A robot's tipping tray, 2 mm aluminium sheet, comes down on four rubber rests each time it has dropped a parcel, and a foot under the tray meets each rest. The rest's top is 12.6 mm across, of which a 0.9 mm rounding of the edge leaves 10.9 mm flat, and lies 27 mm below the sheet; the sheet has a 5.2 mm hole above it and, round that on a 19 mm circle, four countersunk holes for M3 × 6 screws from above. One foot may have to take about 65 N when a 5 kg parcel lies in a corner, the tray's top must stay smooth for sliding parcels, and 8,000 feet are needed a year.

Everything about this foot is round except its screw pattern, so it is turned from 6061 aluminium bar in two set-ups and then tapped in a jig.

Its total drop is 27 mm, from the sheet to the rubber. The stem is 13 mm across, and its 0.5 mm chamfer leaves a flat end of 12 mm. That covers the 10.9 mm flat of the rest's top with about 0.5 mm to spare all round, so the rubber is pressed evenly.

The screws lie outside the stem and need a flange. At 27 mm across it leaves 2.5 mm of metal outside the M3 threads, and it spreads the landing over the thin sheet. It is 7 mm thick. A 6 mm screw through 2 mm of sheet reaches 4 mm into it.

A 5 mm pilot enters the sheet's middle hole and centres the foot before the screws go in. It is 2 mm high, like the sheet, so it ends level with the tray's top and parcels do not catch on it.

CAD program (CadQuery, mm):

```python
"""Tray foot."""

import cadquery as cq

DECK_Z = 126
TRAY_Z = 170
SHEET_T = 2
FOOT_PCD = 19
FOOT_PILOT_D = 5
FOOT_D, FOOT_FLANGE, FOOT_STEM_D, REST_H = 27, 7, 13, 15

FOOT_L = TRAY_Z - SHEET_T - DECK_Z - REST_H
FOOT_STEM = [(0, -FOOT_L), (FOOT_STEM_D / 2 - 0.5, -FOOT_L), (FOOT_STEM_D / 2, 0.5 - FOOT_L), (FOOT_STEM_D / 2, -FOOT_FLANGE), (FOOT_D / 2 - 0.5, -FOOT_FLANGE), (FOOT_D / 2, 0.5 - FOOT_FLANGE)]
FOOT_TOP = [(FOOT_D / 2, 0), (FOOT_PILOT_D / 2, 0), (FOOT_PILOT_D / 2, SHEET_T - 0.3), (FOOT_PILOT_D / 2 - 0.3, SHEET_T), (0, SHEET_T)]

foot = (
    cq.Workplane("XZ")
    .polyline(FOOT_STEM + FOOT_TOP)
    .close()
    .revolve(360, (0, 0), (0, 1))
    .copyWorkplane(cq.Workplane("XY"))
    .polarArray(FOOT_PCD / 2, 0, 360, 4)
    .hole(2 * 1.5, FOOT_FLANGE)
)

result = foot
```
